- Shows the height of a hand-cranked carriage on a column, so that an operator can return to an earlier setting.
- Datum: the column's foot, and the lift screw's axis, which is midway across the column's width, 17 mm behind its front and 42 mm ahead of its back.
- Column: aluminium, 595 mm high. Its side has a flat strip from 15.5 mm in front of the axis to 14.5 mm behind it.
- The carriage passes 1.5 mm in front of the column, and its sides stand 8 mm out from the column's. Its top edge, the one that is read, moves from 86 to 513 mm above the foot.
- One turn of the crank is 2 mm.
- Wiped with solvent, touched by oily hands; room temperature changes by about 20 K.
- No load. 300 a year.

The reading edge covers 427 mm, and a scale of 540 mm spans that with room at both ends. Marks every millimetre let the operator set half a turn of the crank, if his eye is level with the edge: it ends 18.5 mm in front of the marks and stands up to 7 mm out from the strip, so from 30 degrees above it reads up to 4 mm low. That is two turns, so the carriage needs a pointer level with this edge, reaching back over the marks 0.5 mm off the strip: from the same 30 degrees it reads only 0.3 mm low. The marks are 3 mm long, 5 mm at each five and 9 mm at each ten, and start 1 mm from the edge that faces the carriage. With the first mark 45 mm above the foot, the highest setting reads 468: without figures that is 46 tens to count, all alike, and one miscounted puts the carriage 10 mm off. The tens therefore carry the figures 0 to 54, in centimetres and 3 mm high. Each stands 0.5 mm above its mark, in the 8 mm beside the shorter marks. The carriage still lacks its pointer.

Print would wear under solvent. The marks and figures are therefore engraved in straight lines, 0.2 wide and 0.3 deep, in 1 mm stainless 304, which needs no coat beyond passivation. The strip is 14 mm wide and 548 long, with 4 mm beyond the first and last marks.

A plain back suits gluing to the flat. Steel and aluminium differ by about 6 millionths per kelvin, so over 20 K their lengths part by 0.07 mm, which glue takes up and nobody can read.

The part in CadQuery (millimetres):

```python
"""Scale. Millimetre ticks, longer at each five and ten, with figures in centimetres.

Drawn lying on its back, with y up the column and x toward the column's back.
The origin is the first tick, on the strip's middle line: 45 above the column's foot and 6 behind the lift screw's axis.
"""

import cadquery as cq

SCALE_W = 14
SCALE_T = 1
SCALE_MM = 540
SCALE_END = 4
TICK_FROM, TICK_W, TICK_DEEP = 1, 0.2, 0.3
FIGURE_W, FIGURE_H, FIGURE_PITCH = 1.6, 2.8, 2.5  # between the middles of strokes, which are as wide as a tick
FIGURE_X, FIGURE_UP = 1.5, 0.7  # the first digit's middle, and its lowest stroke above the tick

# Digits 0 to 9 of seven strokes: a top, b and c right, d bottom, e and f left, g middle
DIGITS = ["abcdef", "bc", "abdeg", "abcdg", "bcfg", "acdfg", "acdefg", "abc", "abcdefg", "abcdfg"]
# The strokes' middles, in widths and heights of a digit
STROKES = {
    "a": (0, 1), "b": (0.5, 0.75), "c": (0.5, 0.25), "d": (0, 0), "e": (-0.5, 0.25), "f": (-0.5, 0.75), "g": (0, 0.5)
}


def scale_ticks():
    return [(y, 9 if y % 10 == 0 else 5 if y % 5 == 0 else 3) for y in range(SCALE_MM + 1)]


def figure_strokes(letters):
    """The middles of these strokes in all the figures."""
    return [
        (FIGURE_X + k * FIGURE_PITCH + STROKES[s][0] * FIGURE_W, y + FIGURE_UP + STROKES[s][1] * FIGURE_H)
        for y in range(0, SCALE_MM + 1, 10)
        for k, digit in enumerate(str(y // 10))
        for s in letters
        if s in DIGITS[int(digit)]
    ]


scale_strip = cq.Workplane("XY", origin=(0, -SCALE_END, 0)).box(
    SCALE_W, SCALE_MM + 2 * SCALE_END, SCALE_T, centered=(True, False, False)
)

for length in (3, 5, 9):
    middle = length / 2 + TICK_FROM - SCALE_W / 2
    ticks = (
        cq.Workplane("XY", origin=(0, 0, SCALE_T))
        .pushPoints([(middle, y) for y, tick in scale_ticks() if tick == length])
        .rect(length, TICK_W)
        .extrude(-TICK_DEEP)
    )
    scale_strip = scale_strip.cut(ticks)

# Strokes that meet are cut in turn: level, upper and lower
for letters, w, h in (("adg", FIGURE_W, 0), ("bf", 0, FIGURE_H / 2), ("ce", 0, FIGURE_H / 2)):
    strokes = (
        cq.Workplane("XY", origin=(0, 0, SCALE_T))
        .pushPoints(figure_strokes(letters))
        .rect(w + TICK_W, h + TICK_W)
        .extrude(-TICK_DEEP)
    )
    scale_strip = scale_strip.cut(strokes)

result = scale_strip
```
